- A compound gear for a toy's reduction drive, used twice in a row: 200,000 a year.
- All teeth are module 0.5, 20°. Small gears are shifted outward by 0.4 module and large ones inward by as much.
- First place: driven by an 8-tooth motor pinion at 10,600 rpm, 11.25 mm away. It drives the second copy, 11.5 mm away.
- Second place: drives a 39-tooth wheel, 2.2 mm wide, 12 mm away.
- Along the axles, the second copy sits 2.7 mm further from the motor pinion's end than the first. The 39-tooth wheel starts another 2.7 mm on.
- Each copy turns on a fixed 2 mm steel axle, between bosses 5.5 mm apart.
- Worst load: about 20 N mm on the second copy, when a child holds a leg and the clutch slips.
- Greased once, for life.

The centre distances settle the teeth. At module 0.5, 11.25 mm means 45 teeth in a pair, so the wheel has 37. 12 mm means 48, so the small gear has 9. These two add up to 46, which is just the 11.5 mm between the copies, and one moulding serves both places.

I mould it in acetal, which runs on the steel axle without a bush; the bore is 2.1 mm. The wheel is 2.2 mm wide and the whole gear 5.1 mm, which leaves 0.4 mm of end play. The small gear stands 2.9 mm out of the wheel, enough to cover the next one at its 2.7 mm offset with 0.2 mm to spare. When the two drift to opposite ends of their play, 2 mm of the 2.2 mm still mesh.

At the clutch's limit, the 9-tooth gear carries 20/2.25 = 9 N. Over those 2 mm of width, with a form factor near 0.35, that is about 26 MPa at the root, which acetal stands. The outward shift thickens the small teeth where they would otherwise be weakest. The floor of each root is an arc. Left plain, it would meet the flanks at a sharp corner, a turn of about 50°, just where the stress is highest, and acetal cracks from such notches. So I round these corners to a radius of 0.1 mm on both gears, which the tips of the mating teeth clear.

The model, in CadQuery:

```python
"""Fast gear."""

import math
import cadquery as cq

MODULE = 0.5
SHIFT = 0.4
BACKLASH = 0.16
ROOT_R = 0.1  # between the floor of a root and the flanks
FAST_TEETH = (37, 9)
WHEEL_W = 2.2
FAST_W = 5.1
AXLE = (2, 26)


def turned(point, angle):
    """A point of a plane, turned anticlockwise."""
    c, s = math.cos(math.radians(angle)), math.sin(math.radians(angle))
    u, v = point
    return u * c - v * s, u * s + v * c


def teeth(count, shift, module=MODULE):
    """An involute spur gear of 20 degrees, with a tooth on +x. The floor of each root is an arc, rounded into the flanks. Pinions are shifted outward and wheels inward."""
    pitch, angle = module * count / 2, math.radians(20)
    base, root, tip = pitch * math.cos(angle), pitch + module * (shift - 1.25), pitch + module * (shift + 1) - 0.1 * (shift > 0)
    involute = lambda a: math.tan(a) - a
    half = lambda r: math.degrees(module * (math.pi / 2 + 2 * shift * math.tan(angle) - BACKLASH / 2) / (2 * pitch) + involute(angle) - involute(math.acos(min(base / r, 1))))
    at = lambda r, side, tooth: turned((r, 0), 360 * tooth / count + side * half(r))
    foot = root + 0.2 * module
    middle = (base + tip) / 2

    wheel = cq.Workplane("XY").moveTo(*at(foot, -1, 0))
    for k in range(count):
        wheel = (
            wheel.lineTo(*at(base, -1, k))
            .threePointArc(at(middle, -1, k), at(tip, -1, k))
            .lineTo(*at(tip, 1, k))
            .threePointArc(at(middle, 1, k), at(base, 1, k))
            .lineTo(*at(foot, 1, k))
            .threePointArc(at(root, 0, k + 0.5), at(foot, -1, k + 1))
        )
    face = cq.Face.makeFromWires(wheel.close().val())
    corners = [v for v in face.Vertices() if v.Center().Length < foot + 0.01]
    return cq.Workplane("XY").newObject([face.fillet2D(ROOT_R, corners)])


counts = FAST_TEETH
width = FAST_W

wheel = teeth(counts[0], -SHIFT).extrude(WHEEL_W)
pinion = teeth(counts[1], SHIFT).extrude(width)
bore = cq.Workplane("XY").circle((AXLE[0] + 0.1) / 2).extrude(width)

result = wheel.union(pinion).cut(bore)
```
